A light aerial mast stands on top of a drone and must lie down forward for transport. This part holds the mast and turns in a fork.

- Mast: 4 mm round rod. It can be pulled out, and its heading can be set.
- Fork: 9 mm between cheeks, open to front and rear, with a flat floor 4 mm below the hinge axis.
- Hinge: an M3 screw across the fork. Its head presses directly on one side of this part and pushes it against the far cheek, for friction.
- Travel: upright to 90° forward, with a firm stop at both ends and none of it left to the mast.
- Outdoors, with vibration; 300 a year.

The fork's floor can serve as both stops if the foot has the right shape. The part is a bar of 8 x 8 mm. Its front lower corner is rounded to 4 mm, so it rolls over the floor; its rear heel is left square and blocks any lean backward. Lying down, the flat front face rests on the same floor.

At 8 mm wide it has 1 mm of side play in the fork, which the hinge screw takes up when it presses the part on the far cheek.

The mast sits 8 mm deep in a 4 mm bore, with 2 mm of wall round it. An M3 set screw from the rear holds both its depth and its heading.

It is milled from 6061, which gives the set screw a sound thread. The bore and thread are drilled in a jig.

CAD program (CadQuery, mm):

```python
"""Mast socket. The round corner lets it fold forward; the square heel stops it upright."""

import cadquery as cq

M3 = 3
CLEAR = {M3: 3.3}
MAST_SOCKET_W, MAST_SOCKET_T, MAST_SOCKET_L, MAST_D, MAST_DEPTH = 8, 8, 12, 4, 8
MAST_SET_Z = 8.5  # a set screw holds the mast and its heading

t = MAST_SOCKET_T / 2
socket = (
    cq.Workplane("XY", origin=(0, 0, -t))
    .box(MAST_SOCKET_W, MAST_SOCKET_T, MAST_SOCKET_L + t, centered=(True, True, False))
    .edges("|X and <Y and <Z").fillet(t)
    .edges("|X and >Z").fillet(1.5)
    .faces(">X").workplane(origin=(0, 0, 0)).hole(CLEAR[M3])
    .faces(">Z").workplane(origin=(0, 0, 0)).hole(MAST_D, MAST_DEPTH)
    .faces(">Y").workplane(origin=(0, 0, MAST_SET_Z)).hole(M3, t)
)

result = socket
```
